This gear takes the drive from a level shaft down to an upright axis in a toy's gearbox. Heights are from the housing's floor.

- The level shaft crosses your axis at 27.5. Its nylon pinion has 10 teeth, module 0.5, 20 degrees, profile shift +0.3, and lies 3.8 to 6.8 mm from your axis. A larger wheel starts at 6.8 mm.
- You turn at half its speed, 75 rpm, and drive a nylon gear of 30 teeth (shift -0.3) at a third of yours. That gear stands 10.04 mm away, at heights 9.5 to 12.0, and can sink by 0.7 mm.
- An acetal shelf at 15.0 to 16.7 has a 6.72 mm hole on your axis.
- A 2.0 mm steel pin, knurled where it is fixed in your part, turns in the floor and reaches up to 14.0. Its head under the floor keeps your part from lifting.

The peak torque on your part is 20 mN m. Greased. 100,000 a year.

Both gears that it meshes with are nylon, so this gear is acetal, moulded with its pinion in one piece. The shelf is acetal too, but the journal rubs there at only 0.03 m/s, in grease.

Half speed from 10 teeth needs 20 crown teeth. They lie between 5.0 and 5.8 mm radius, and the rim ends at 6.0, clear of the wheel at 6.8. A crown tooth moves faster further out, so I shape each flank as the rack that rolls with the pinion at that radius. The peak load there is 20 / 5.4 = 3.7 N.

The lower pinion has 10 teeth and starts at height 8.5. It is 5 mm wide, so it still covers the other gear when that sinks.

Between the two, a 6.6 mm journal runs in the shelf, and a step of 8.4 mm rests on top of it. That step sets the depth of the crown's mesh, close to the teeth. The pin is pressed 5.5 mm into a blind bore of 1.98 mm and steadies the lower end. The top is cored to a cup, which keeps the walls even.

The part in build123d (millimetres):

```python
"""Crown gear. Its origin is under its pinion, 8.5 above the housing's floor.

The constants count heights from where the toy stands, 46.5 below that floor.
"""

import math
from build123d import *

LEAD_IN = 0.3
MODULE, SHIFT, BACKLASH = 0.5, 0.3, 0.04  # pinions are shifted out and wheels in; BACKLASH is added to each centre distance, and the bores' play adds the rest
PINION = 10
CROWN_TEETH = 20
OUTPUT_TEETH = 30
PIN_D = 2
PRESS = 0.02


def centres(teeth, other):
    return MODULE * (teeth + other) / 2 + BACKLASH


CAM_AT = (centres(PINION, OUTPUT_TEETH), 74)  # y, z of the level shaft, which lies along x
WHEEL_W = 2
CROWN_Z, CROWN_FACE, CROWN_R = 55, 5, (5, 5.8, 6)  # its underside; width of its pinion; radii of its teeth's ends and of its rim
CROWN_TIP, CROWN_ROOT, CROWN_BACKLASH = 2.2, 3.3, 0.14  # tips and roots lie so far under the level shaft's axis
CROWN_RIM_Z = CAM_AT[1] - CROWN_ROOT - WHEEL_W
CROWN_JOURNAL_D, CROWN_STEP_D, CROWN_STEP_Z = 6.6, 8.4, 63.2  # its stem runs in a shelf of the case, and its step rests there
CROWN_PIN_Z = 44.9
CROWN_PIN_L = 15.6
X = Vector(1, 0, 0)
Z = Vector(0, 0, 1)


def pin(d, at, way, length, draft=0):
    """A round boss or hole, d across at its start, that widens by the draft as it runs."""
    end = d / 2 + length * math.tan(math.radians(draft))
    place = Plane(origin=at, z_dir=way)
    return Solid.make_cone(d / 2, end, length, place) if draft else Solid.make_cylinder(d / 2, length, place)


def funnel(d, at, way, deep=LEAD_IN):
    """The lead-in of a hole of d that starts at this point."""
    return pin(d + 1.4 * deep, at, way, deep, -35)


def teeth(count):
    """The outline of an involute gear of 20 degrees."""
    shift, pressure = SHIFT if count <= PINION else -SHIFT, math.radians(20)
    pitch = MODULE * count / 2
    base, root, tip = pitch * math.cos(pressure), pitch - MODULE * (1.25 - shift), pitch + MODULE * (1 + shift)

    def flank(r, way, k):
        roll = math.acos(min(base / r, 1))
        half = (math.pi / 2 + 2 * shift * math.tan(pressure)) / count + math.tan(pressure) - pressure - math.tan(roll) + roll
        return r * X.rotate(Axis.Z, math.degrees(way * half) + 360 * k / count)

    start, edges = max(base, root), []
    for k in range(count):
        for way in (-1, 1):
            edges.append(Edge.make_three_point_arc(*(flank(r, way, k) for r in (start, (start + tip) / 2, tip))))
            if start > root:
                edges.append(Edge.make_line(flank(root, way, k), flank(start, way, k)))
        edges += [Edge.make_line(flank(tip, -1, k), flank(tip, 1, k)), Edge.make_line(flank(root, 1, k), flank(root, -1, k + 1))]
    return Face(Wire(edges))


def bore(d, z0, z1):
    """A hole with a lead-in at its start."""
    way = Z if z1 > z0 else -Z
    return pin(d, Z * z0, way, abs(z1 - z0)).fuse(funnel(d, Z * z0, way))


def crown_tooth(r):
    """A crown tooth's section at radius r: that of the rack which meshes with the pinion there."""
    pressure, rolling = math.radians(20), r * PINION / CROWN_TEETH
    flank = math.acos(MODULE * PINION / 2 * math.cos(pressure) / rolling)
    taken = (math.pi / 2 + 2 * SHIFT * math.tan(pressure)) / PINION + math.tan(pressure) - pressure - math.tan(flank) + flank
    half = rolling * (math.pi / PINION - taken) - CROWN_BACKLASH / 2
    corners = [(half + (under - rolling) * math.tan(flank), CAM_AT[1] - CROWN_Z - under) for under in (CROWN_ROOT, CROWN_TIP)]
    return Wire.make_polygon([*((r, y, z) for y, z in corners), *((r, -y, z) for y, z in reversed(corners))])


(r0, r1, rim), journal, step = CROWN_R, CROWN_JOURNAL_D / 2, CROWN_STEP_D / 2
root, under, shelf, seat = (z - CROWN_Z for z in (CAM_AT[1] - CROWN_ROOT, CROWN_RIM_Z, CROWN_STEP_Z, CROWN_PIN_Z + CROWN_PIN_L))
with BuildPart() as crown:
    extrude(teeth(PINION), CROWN_FACE, dir=Z)
    with BuildSketch(Plane.XZ):
        Polygon((0, CROWN_FACE), (journal, CROWN_FACE), (journal, shelf), (step, shelf), (step + 0.1, under), (rim, under), (rim, root), (r0 - 0.1, root), (r0 - 0.4, root - 0.6),
                (step - 1.5, root - 0.6), (step - 1.65, shelf + 1.5), (journal - 1.45, shelf + 1), (journal - 1.5, seat + 1.2), (0, seat + 1.2), align=None)
    revolve(axis=Axis.Z)
    with PolarLocations(0, CROWN_TEETH):
        add(Solid.make_loft([crown_tooth(r) for r in (r0, (r0 + r1) / 2, r1)]))
    add(bore(PIN_D - PRESS, 0, seat), mode=Mode.SUBTRACT)  # the pin is pressed home against its floor

result = crown.part
```
